Two identical doors close the battery bay in the top of our egg-shaped spraying drone. Design one. It slides on horizontally, towards the egg's axis, and comes off by hand.

x is measured from the axis, heights from the ground.
- Shell: radius 141 mm at height 303, 139 at 330, 101 at 424, 62 at 464; top at 486. It varies by 0.8 mm.
- Bay: 78.3 mm wide at height 430. Its end opens down to 322.
- Seal: a self-adhesive V strip, 5 mm wide, for gaps of 1 to 4 mm.
- A fixed plate ends at x = 31, with 1.5 mm of foam on its end. Under it a catch rib spans x = 27 to 30.5, underside at 476.2, between cheeks 30.2 mm apart.
- Latch: quarter-turn, for a 12 mm hole through 5 mm, seat at x = 144.5, height 330.

It carries only itself, in sun, spray and rotor wash. 400 a year.

Tongue, ribs, boss and curved skin in one piece call for injection moulding; a formed sheet would need them all added. ASA stands the sun.

The mould draws the way the door slides. Seen along that line, the skin never folds back behind itself, so it has no undercut. The skin is 2 mm thick, 90 mm wide and 2 mm off the shell. With the shell's 0.8 mm either way, the gap stays within what the seal can follow.

The tongue is 30 mm wide and 2.5 mm thick at its root, with its top at 477. Its half degree of draft brings the top down to 476.76 beside the notch. It must dip 0.56 mm under the catch rib before its notch snaps up; a ramped tip starts that. The notch lies across the draw and needs a slide in the mould.

Two ribs, 76 mm over their outer faces, find the bay as the door goes on. The bay belongs to the same moulding as the shell: where it comes out 0.8 mm narrow, at 77.5 mm, they still have 0.75 mm a side, while ribs at 77.8 mm, a close fit in the nominal bay, would be 0.3 mm too wide and jam. In a bay of 78.3 mm they leave 1.15 mm a side, and the tongue between its cheeks centres the door more closely. A 15 mm boss, 5 mm deep, takes the latch.

CAD program (build123d, mm):

```python
"""Band. One door. Its ribs find the bay; the snap of its tongue holds its upper end on the seal, and the latch its lower end."""

import functools
import math
from build123d import *

EGG_R, EGG_HALF, EGG_Z = 141, 183, 303
EGG_SLIM, EGG_POINT = 0.07, 0.035  # how much slimmer than an ellipse, and how much more so at the top
BAND_HALF, BAND_END, BAND_CORNER, BAND_GAP, BAND_T = 45, 317, 10, 2, 2
SEAM_W = 1.5
PLATE_HALF = 31
DOOR_X = PLATE_HALF + SEAM_W
DOOR_DRAFT = 0.5
TONGUE_X = (23, 54)
TONGUE_W = 30
TONGUE_Z = 477
TONGUE_T = 2.5
HOOK_X = (27, 30.5)
NOTCH = 0.9
NOTCH_FLANK = 0.6
TONGUE_RAMP = (2.6, 1.3)
GUIDE_X, GUIDE_Y, GUIDE_Z, GUIDE_T, GUIDE_H = (49, 94), 37.1, 430, 1.8, 6  # ribs that enter the bay, even a narrow one
LATCH_X, LATCH_Z, LATCH_BOSS_D, LATCH_BOSS_L = 144.5, 330, 15, 5
CUP_D = 12
HIGH = (Align.CENTER, Align.CENTER, Align.MAX)


def sin(a):
    return math.sin(math.radians(a))


def cos(a):
    return math.cos(math.radians(a))


def egg_point(angle, out=0.0):
    """Radius, height and the normal's rise on the egg's skin, `out` outside it; angle 0 is the top."""
    t = cos(angle)
    slim = 1 - EGG_SLIM * t**2 - EGG_POINT * t**3
    dr = EGG_R * (t * slim + sin(angle) ** 2 * (2 * EGG_SLIM * t + 3 * EGG_POINT * t**2))
    rise = math.degrees(math.atan2(dr, EGG_HALF * sin(angle)))
    return EGG_R * sin(angle) * slim + out * cos(rise), EGG_Z + EGG_HALF * t + out * sin(rise), rise


@functools.cache
def egg(out=0.0):
    points = [egg_point(a, out)[:2] for a in range(0, 181, 12)]
    with BuildPart() as p:
        with BuildSketch(Plane.XZ):
            with BuildLine():
                Spline(*points, tangents=((1, 0), (-1, 0)), tangent_scalars=(1, 1))
                Line(points[-1], points[0])
            make_face()
        revolve(axis=Axis.Z)
    return p.part.rotate(Axis.Z, 90)


def band_outline(less=0.0):
    """The band seen along x."""
    with BuildSketch(Plane.YZ) as s:
        with Locations((0, BAND_END + EGG_HALF / 2)):
            Rectangle(2 * BAND_HALF, EGG_HALF)
        chamfer(s.vertices().group_by(Axis.Y)[0], BAND_CORNER)
        if less:
            offset(amount=-less, kind=Kind.INTERSECTION)
    return s.sketch


def skin_layer(inner, outer, x_from, x_to, less=0.0):
    """A layer over the upper egg, as wide as the band, between two planes across x."""
    with BuildPart() as p:
        add(egg(outer))
        extrude(Pos(x_from, 0, 0) * band_outline(less), x_to - x_from, dir=(1, 0, 0), mode=Mode.INTERSECT)
        add(egg(inner), mode=Mode.SUBTRACT)
    return p.part


LATCH = Location(Plane((LATCH_X, 0, LATCH_Z), x_dir=(0, 0, -1), z_dir=(1, 0, 0)))

middle, floor, (run, drop) = BAND_GAP + BAND_T / 2, TONGUE_Z - NOTCH, TONGUE_RAMP
with BuildPart() as tongue:
    with BuildSketch(Plane.YZ.offset(TONGUE_X[1])):
        with Locations((0, TONGUE_Z)):
            Rectangle(TONGUE_W, TONGUE_T, align=(Align.CENTER, Align.MAX))
    extrude(amount=TONGUE_X[0] - TONGUE_X[1], taper=DOOR_DRAFT)
    with BuildSketch(Plane.XZ):
        Polygon((TONGUE_X[0], TONGUE_Z - drop), (TONGUE_X[0] + run, TONGUE_Z), (TONGUE_X[0], TONGUE_Z), align=None)
        Polygon((HOOK_X[0], floor), (HOOK_X[1] + 0.5, floor), (HOOK_X[1] + 0.5 + NOTCH, TONGUE_Z), (HOOK_X[0] - NOTCH_FLANK, TONGUE_Z), align=None)
    extrude(amount=TONGUE_W, both=True, mode=Mode.SUBTRACT)
    add(egg(middle), mode=Mode.INTERSECT)
with BuildPart() as guides:
    with BuildSketch(Plane.YZ.offset(GUIDE_X[1])):
        with Locations((-GUIDE_Y, GUIDE_Z), (GUIDE_Y, GUIDE_Z)):
            Rectangle(GUIDE_T, EGG_HALF, align=(Align.CENTER, Align.MIN))
    extrude(amount=GUIDE_X[0] - GUIDE_X[1], taper=DOOR_DRAFT)
    add(egg(middle), mode=Mode.INTERSECT)
    add(egg(-GUIDE_H), mode=Mode.SUBTRACT)
with BuildPart() as p:
    add([skin_layer(BAND_GAP, BAND_GAP + BAND_T, DOOR_X, 2 * EGG_R), tongue.part, guides.part])
    with Locations(LATCH):
        Cylinder(LATCH_BOSS_D / 2, LATCH_BOSS_L, align=HIGH)
        Cylinder(CUP_D / 2, 2 * LATCH_BOSS_L, align=HIGH, mode=Mode.SUBTRACT)

result = p.part
```
